The two front wheels of a small model car must steer together. Design the bar between their joint pieces.

Datum is the middle of the bar, at its underside. At each end, 30 mm from the middle, a joint piece lies flat against the underside and pushes a split 4.1 mm peg up through the bar. The peg's barbs, 4.7 mm across, catch 1.0 mm above the underside, and its tip ends at 2.3 mm. The joints' bodies butt against the bar's ends, 34.5 mm from the middle.

A flat driver lies on top, and its lips, 7.6 mm apart, reach 1.8 mm down the bar's sides. Two quarter-turn rivets hold it, 15 mm either side of the middle; their flat heads are 6 × 2.8 mm on a 4 mm shank, and pass through lengthwise.

The steering servo moves the bar with up to 10 N, and the pull at the ends acts 4.8 mm above the underside. The bar should also be useful in other models on a 15 mm grid. 5,000 a year.

I make a flat strut, 69 mm long, 7.5 mm wide and 2.3 mm thick, so that the joints' pegs end flush with its top.

Each eye has two steps. From below, a 4.1 mm hole with a small lead-in takes the peg. From above, a 5.6 mm recess, 1.3 mm deep, gives the barbs a ledge to catch on and room to open.

Keyholes for the rivets sit at the middle and 15 mm to either side: a 4.1 mm round hole with an 8 × 3 mm slot along the bar. The middle one is spare and keeps the grid for other models. The bar is weakest across an eye. If the whole offset pull bends it there, 10 × 3.8 = 38 N mm on a section of 1.9 mm³ gives about 20 MPa. PA6 bears that easily.

It comes from a two-plate injection mould, parted at the ledge in the eyes, so neither step needs a slide.

The part in CadQuery (millimetres):

```python
"""Track rod. A strut of the block system, along y under z = 0; each eye has a lead-in below, and a recess above for the joint's barbs."""

import cadquery as cq

GRID = 15
EDGE = 0.25  # broken edges
GROOVE_D = 4.1  # round holes of the eyes and the keyholes
KEYHOLE_L, KEYHOLE_W = 8, 3
STRUT_SPAN, STRUT_END, STRUT_W, STRUT_T, STRUT_SINK = 60, 4.5, 7.5, 2.3, 0.5
EYE_SINK, EYE_LEAD = 1.3, 0.3


def turned(*outline):
    """A body of revolution about z through points (radius, height)."""
    return cq.Workplane("XZ").polyline(outline).close().revolve(360, (0, 0, 0), (0, 1, 0))


def keyhole():
    """The opening for a quarter-turn rivet, long along y."""
    return (
        cq.Sketch()
        .rect(KEYHOLE_W, KEYHOLE_L)
        .vertices()
        .fillet(0.6)
        .reset()
        .circle(GROOVE_D / 2)
        .clean()
    )


eye, under = GROOVE_D / 2, -STRUT_T
strut = (
    cq.Workplane("XY")
    .rect(STRUT_W, STRUT_SPAN + 2 * STRUT_END)
    .extrude(under)
    .edges("|Z")
    .fillet(2.5)
    .faces("|Z")
    .edges()
    .fillet(EDGE)
)
strut = strut.pushPoints([(0, -GRID), (0, 0), (0, GRID)]).placeSketch(keyhole()).cutBlind(under)

socket = turned((0, 0), (2.8, 0), (2.8, -EYE_SINK), (eye, -EYE_SINK), (eye, under + EYE_LEAD), (eye + EYE_LEAD / 2, under), (0, under))
for y in (-STRUT_SPAN / 2, STRUT_SPAN / 2):
    strut = strut.cut(socket.translate((0, y, 0)))

strut = (
    strut.rarray(1, 3 * GRID + 1, 1, 2)
    .rect(STRUT_W - 2.4, 5.6)
    .cutBlind(-STRUT_SINK)
)

result = strut
```
